A fire monitor pans through a spur gear pair. This is the small gear, on the gearmotor's shaft. If the barrel hits a wall, it must let go before the teeth or the motor suffer. Heights are from the mounting plate's top.

- Large gear: steel, module 2, 80 teeth, 20° pressure angle, face from 12 to 24. Centres 100 apart.
- Shaft: 12 diameter, ending at 25, cross-drilled 4 mm at height 6.
- A guard plate lies at 28.5.
- Torque at this gear: 11.25 Nm running, 17.5 at the motor's limit. It should let go near 37 Nm.
- Slow, reversing, seldom greased, in damp air.
- The replaceable link should be a standard part.
- Ten a year.

Centres of 100 with 80 teeth of module 2 leave 20 teeth here. I hob them in phosphor bronze, which runs against steel with little grease and doesn't rust. Each tooth is 0.15 thinner than nominal for backlash.

The face runs from 11 to 25, 1 mm past the large gear at each end, so small errors in height don't narrow the contact. Running torque puts 560 N on a tooth, roughly 73 MPa at its root.

Below the teeth is a hub 30 across, from 1 to 11, with a reamed 4 mm hole at height 6. A standard 4 x 28 brass grooved pin through hub and shaft is the only drive. At 37 Nm each of its two shear planes, 6 mm from the axis, carries 3.1 kN, or 245 MPa, about where brass parts. The gear then spins free on its plain 12 mm bore.

The model, in FreeCAD:

```python
"""Pan pinion. The mounting plate's top is at z = 570."""

import math
import FreeCAD as App
import Part
from FreeCAD import Vector

MODULE = 2
PINION_TEETH = 20
BACKLASH = 0.15
GEAR_Z = 582
PINION_Z, PINION_W, PINION_HUB, PINION_HUB_D, PINION_BORE = GEAR_Z - 1, 14, 10, 30, 12
SHEAR_PIN, SHEAR_PIN_Z = (4, 28), PINION_Z - PINION_HUB / 2  # brass: it parts at 150 Nm on the barrel, over twice the motor's stall and before teeth or worm do


def polar(r, angle):
    return Vector(r * math.cos(math.radians(angle)), r * math.sin(math.radians(angle)), 0)


SIDES = (-1, 1)  # right, left


def gear_rim(teeth, bore, width):
    """A ring of involute spur teeth, 20 degrees, the first on +x."""
    pitch_r, pressure = MODULE * teeth / 2, math.radians(20)
    base, root, tip = pitch_r * math.cos(pressure), pitch_r - 1.25 * MODULE, pitch_r + MODULE

    def half_angle(radius):
        roll = math.acos(min(base / radius, 1))
        return math.degrees((math.pi * MODULE / 2 - BACKLASH) / (2 * pitch_r) + math.tan(pressure) - pressure - math.tan(roll) + roll)

    def spline(points):
        curve = Part.BSplineCurve()
        curve.interpolate(points)
        return curve.toShape()

    start = max(base, root)
    flank, edges = (start, (2 * start + tip) / 3, (start + 2 * tip) / 3, tip), []
    for k in range(teeth):
        middle = 360 * k / teeth
        rise, fall = [[polar(q, middle + s * half_angle(q)) for q in flank] for s in SIDES]
        foot, next_foot = polar(root, middle + half_angle(start)), polar(root, middle + 360 / teeth - half_angle(start))
        if base > root:
            edges.append(Part.LineSegment(polar(root, middle - half_angle(start)), rise[0]).toShape())
        edges += [spline(rise), Part.Arc(rise[-1], polar(tip, middle), fall[-1]).toShape(), spline(fall[::-1])]
        if base > root:
            edges.append(Part.LineSegment(fall[0], foot).toShape())
        edges.append(Part.Arc(foot, polar(root, middle + 180 / teeth), next_foot).toShape())
    blank = Part.Face(Part.Wire(edges)).extrude(Vector(0, 0, width))
    return blank.cut(Part.makeCylinder(bore / 2, width + 2, Vector(0, 0, -1)))


foot, top = PINION_Z - PINION_HUB, PINION_Z + PINION_W
inner, outer, edge = PINION_BORE / 2, PINION_HUB_D / 2, 0.5

# The hub's section, its corners chamfered except under the teeth
section = Part.makePolygon([
    Vector(inner + edge, 0, foot),
    Vector(outer - edge, 0, foot),
    Vector(outer, 0, foot + edge),
    Vector(outer, 0, top),
    Vector(inner + edge, 0, top),
    Vector(inner, 0, top - edge),
    Vector(inner, 0, foot + edge),
    Vector(inner + edge, 0, foot),
])
hub = Part.Face(section).revolve(Vector(0, 0, 0), Vector(0, 0, 1), 360)
hub = hub.cut(Part.makeCylinder(SHEAR_PIN[0] / 2, PINION_HUB_D + 2, Vector(-outer - 1, 0, SHEAR_PIN_Z), Vector(1, 0, 0)))

rim = gear_rim(PINION_TEETH, PINION_HUB_D, PINION_W).translated(Vector(0, 0, PINION_Z))
pinion = hub.fuse(rim).removeSplitter()

result = pinion
Part.show(result)
```
